- Carries a 170 g spinning lidar above a robot's steel plate. The lidar only takes screws from below, where the plate would block them.
- Datum: the lidar's spin axis, front −y.
- Lidar feet: M2.5 threads 7 mm deep at (±28, −28) and (±20, 42). Its head is 73 mm across.
- Standoffs on the plate: M3, 4 mm high, at (±42, −16) and (±42, 34).
- A round shell wall, 137 mm in radius about a point 86 mm behind the axis, is lowered past it.
- Light vibration from the spinning head; dry.
- One per robot, 200 a year.

The lidar is screwed to this plate at the bench, and the plate is then screwed down from above. That needs two sets of holes: four of 2.7 mm under the feet and four of 3.4 mm over the standoffs. The outer set, at x ±42, lies outside the lidar's head, so a key reaches it. Under the plate, 4 mm of air takes the 1.5 mm heads of the lidar's screws.

A flat laser-cut blank of 5052 does it, 96 x 83 mm. At 2 mm thick, an M2.5 x 8 screw enters the foot by 6 of its 7 mm. The front corners are cut back 12 mm, which keeps them over 10 mm from the shell as it comes down. There is a 40 mm window in the middle. No bends are needed.

The model, in build123d:

```python
"""Lidar riser."""

from build123d import *

CLEAR = {2.5: 2.7, 3: 3.4, 4: 4.5}  # clearance holes
LIDAR_FEET = [(side * x, y) for x, y in ((28, -28), (20, 42)) for side in (1, -1)]
RISER_T, RISER_W, RISER_ENDS, RISER_WINDOW_D, RISER_CUT = 2, 96, (-35, 48), 40, 12
RISER_HOLES = [(side * 42, y) for y in (-16, 34) for side in (1, -1)]

with BuildPart() as riser:
    with BuildSketch() as blank:
        with Locations((0, RISER_ENDS[0])):
            Rectangle(RISER_W, RISER_ENDS[1] - RISER_ENDS[0], align=(Align.CENTER, Align.MIN))
        chamfer(blank.vertices().group_by(Axis.Y)[0], RISER_CUT)
        fillet(blank.vertices(), 4)
        Circle(RISER_WINDOW_D / 2, mode=Mode.SUBTRACT)
        for places, d in ((RISER_HOLES, CLEAR[3]), (LIDAR_FEET, CLEAR[2.5])):
            with Locations(*places):
                Circle(d / 2, mode=Mode.SUBTRACT)
    extrude(amount=RISER_T)

result = riser.part
```
